- The yellow bulb antenna on a toy robot's head, the highest point of the toy.
- Datum: the centre of the head's dome, and an axis from there that leans 24.5° from upright.
- The dome is a hard ABS shell, 14.8 mm outside radius and 12.6 mm inside. It is made in two halves that close round the antenna in the plane of the lean.
- The hole for it is 4.9 mm across, with a shallow seat 7.2 mm across that starts 14.35 mm from the datum.
- Inside the head a screw post crosses under the antenna, and reaches 9.5 mm from the datum, measured along the antenna's axis.
- The antenna's top must stand 31 mm above the datum, measured upright, within 3 mm.
- A child pulls it with 67 N along its axis, then square to it. Nothing may break off or leave a sharp stump.
- Drops from 900 mm; 100,000 a year.

The sideways pull settles the material. On a stiff stem 4.4 mm across, 67 N at the bulb's centre, 8.8 mm up, gives about 70 MPa, and ABS would snap. Plasticised, phthalate-free PVC of Shore A 95 bends over until the pull runs along the stem. The narrowest ring, 4.4 mm outside and about 2.1 mm inside, then carries 5.8 MPa, against a strength of 15. The plasticiser must be a polymeric one: the common monomeric ones, phthalate-free or not, creep into the ABS dome and can crack it round the antenna.

The head closes round the stem, so the root can be wider than the hole. A flange 9.6 mm across lies against the inside of the dome, is curved to match it, and is bonded there. A 7 mm collar covers the hole from outside.

The bulb is 12.8 mm across, and its top comes 31.2 mm above the datum. A tapered core of about 2 mm runs up from the root into the bulb, which thins the thickest section. The mould parts along the length, and the gate is on the bulb, so the thick end is fed first.

CAD program (CadQuery, mm):

```python
"""Antenna. Along z from the centre of the head's dome."""

from math import cos, radians, sin, sqrt, tan
import cadquery as cq

WALL = 2.2  # shells
RIB_DRAFT = 0.7
BOND = 0.05
HEAD_R = 14.8
ANTENNA_SEAT = 14.4
ANTENNA_COLLAR_R = 3.5
ANTENNA_NECK_R = 2.2
BULB_AT = 27.2
BULB_R = 6.4
ANTENNA_FOOT, ANTENNA_FLANGE_R, ANTENNA_ROOT_R, ANTENNA_CORE_D = 9.8, 4.8, 2.4, 2  # the flange is bonded to the inside of the dome


def slope(angle):
    return tan(radians(angle))


def pin(tip, root, d):
    """A round boss or core pin: d across at its tip, drafted toward its root."""
    tip, root = cq.Vector(tip), cq.Vector(root)
    length = (root - tip).Length
    return cq.Workplane(obj=cq.Solid.makeCone(d / 2, d / 2 + length * slope(RIB_DRAFT), length, tip, root - tip))


foot, collar, dome = ANTENNA_FOOT, ANTENNA_SEAT + 2.7, HEAD_R - WALL - BOND
rim, root = ((r, sqrt(dome ** 2 - r ** 2)) for r in (ANTENNA_FLANGE_R, ANTENNA_ROOT_R))
waist, belly = (ANTENNA_NECK_R, collar + 1.3), (BULB_R * sin(radians(48)), BULB_AT - BULB_R * cos(radians(48)))
antenna = (
    cq.Workplane("XZ")
    .moveTo(0, foot)
    .lineTo(ANTENNA_FLANGE_R, foot + 0.1)
    .lineTo(*rim)
    .radiusArc(root, -dome)
    .lineTo(ANTENNA_ROOT_R, ANTENNA_SEAT)
    .lineTo(ANTENNA_COLLAR_R, ANTENNA_SEAT + 0.05)
    .lineTo(ANTENNA_COLLAR_R, collar - 1)
    .radiusArc((ANTENNA_NECK_R + 0.25, collar), -1.2)
    .lineTo(*waist)
    .spline([belly], tangents=[(0, 1), (cos(radians(48)), sin(radians(48)))], includeCurrent=True)
    .threePointArc((BULB_R, BULB_AT), (0, BULB_AT + BULB_R))
    .close()
    .revolve(360, (0, 0, 0), (0, 1, 0))
    .cut(pin((0, 0, BULB_AT + 1.2), (0, 0, foot - 1), ANTENNA_CORE_D - 0.1))
)

result = antenna
```
